The back of a reception robot's torso is closed by a flat part that carries the electronics. From the datum (x across, y up, mm), the frame offers M4 threads at (±113,−230), (±113,−10) and (±113,210). Inside hangs a 0.95 kg computer with M4 threads on a 100 square about (0,−175). Outside sit two circuit boards, 140 × 86 with holes for M3 at 130 × 76, centred at (0,±50); an 80 fan at (0,165), which moves air through the part, with holes for M4 on a 71.5 square; and two speakers at (±70,165), with holes for M3 on a 42 square and 45 wide bodies that reach inward. A service hatch is held by M4 spacers at (0,±104). Cables pass inward beside the boards and leave along the lower edge. All outside items are fitted from outside; 600 a year.

Everything here is light, and the frame behind is flat, so a plain sheet is enough: 2 mm aluminium 5052, laser cut, 244 × 480 mm with 10 mm corners. It needs no bend, and its six frame screws also brace the torso against leaning sideways.

The holes follow from which side each item is fitted. Fan, speakers and hatch are screwed from outside, so their holes take clinch nuts, 5.4 mm for M4 and 4.2 mm for M3. The boards stand on pressed-in standoffs. The computer has its own threads and gets plain 4.5 mm holes.

A 76 mm opening serves the fan, and two of 46 mm clear the speakers' bodies. Four slots of 22 × 84 mm lie just outside the boards' edges, so each cable has a short way inward. Rubber edging lines each slot, so that the cut sheet can't chafe the cables. Windows of 100 × 60 mm behind the boards save mass and let air reach their undersides. Nine holes along the lower edge take cable ties.

The model, in FreeCAD:

```python
"""Rear plate."""

import FreeCAD as App
import Part
from FreeCAD import Vector

HATCH_SCREW = 104
SHEET = 2
VESA = 100
REAR_SCREWS = [(s * 113, y) for s in (1, -1) for y in (-230, -10, 210)]
COMPUTER_Y, FAN_Y, FAN_HOLES, SPEAKER_X, SPEAKER_HOLES = -175, 165, 71.5, 70, 42
BOARD_HOLES = (130, 76)
BOARD_Y = 50
CLEAR = {3: 3.4, 4: 4.5, 5: 5.5, 6: 6.6}
CLINCH_HOLE = {3: 4.2, 4: 5.4}
STANDOFF_HOLE = 4.2
SIDES = (1, -1)  # the signs for both sides of a middle line


def square(width, height=None, at=(0, 0)):
    return [(at[0] + sx * width / 2, at[1] + sy * (height or width) / 2) for sx in SIDES for sy in SIDES]


def rounded_box(width, height, radius, at=(0, 0)):
    """A block as thick as the sheet, with rounded upright edges."""
    box = Part.makeBox(width, height, SHEET, Vector(at[0] - width / 2, at[1] - height / 2, 0))
    return box.makeFillet(radius, [e for e in box.Edges if e.BoundBox.ZLength > SHEET / 2])


def circles(points, diameter):
    """Cutters for round holes through the sheet."""
    return [Part.makeCylinder(diameter / 2, SHEET, Vector(x, y, 0)) for x, y in points]


HATCH_SCREWS = [(0, s * HATCH_SCREW) for s in SIDES]
FAN_SCREWS, COMPUTER_SCREWS = square(FAN_HOLES, at=(0, FAN_Y)), square(VESA, at=(0, COMPUTER_Y))
SPEAKERS = [(s * SPEAKER_X, FAN_Y) for s in SIDES]
SPEAKER_SCREWS = [hole for at in SPEAKERS for hole in square(SPEAKER_HOLES, at=at)]
BOARD_SCREWS = [hole for s in (-1, 1) for hole in square(*BOARD_HOLES, at=(0, s * BOARD_Y))]
LOOM_X, LOOM_SLOT = 85, (22, 84, 8)
LOOM_SLOTS, TIE_HOLES = square(2 * LOOM_X, 2 * BOARD_Y), [(x, -244) for x in range(-80, 81, 20)]

plate = rounded_box(244, 480, 10, at=(0, -10))
cutters = [rounded_box(*LOOM_SLOT, at=at) for at in LOOM_SLOTS]
cutters += [rounded_box(100, 60, 12, at=(0, y)) for y in (-BOARD_Y, BOARD_Y)]
cutters += circles([(0, FAN_Y)], 76)
cutters += circles(SPEAKERS, 46)
cutters += circles([*REAR_SCREWS, *COMPUTER_SCREWS, *TIE_HOLES], CLEAR[4])
cutters += circles(BOARD_SCREWS, STANDOFF_HOLE)
cutters += circles([*FAN_SCREWS, *HATCH_SCREWS], CLINCH_HOLE[4])
cutters += circles(SPEAKER_SCREWS, CLINCH_HOLE[3])

result = plate.cut(cutters)
Part.show(result)
```
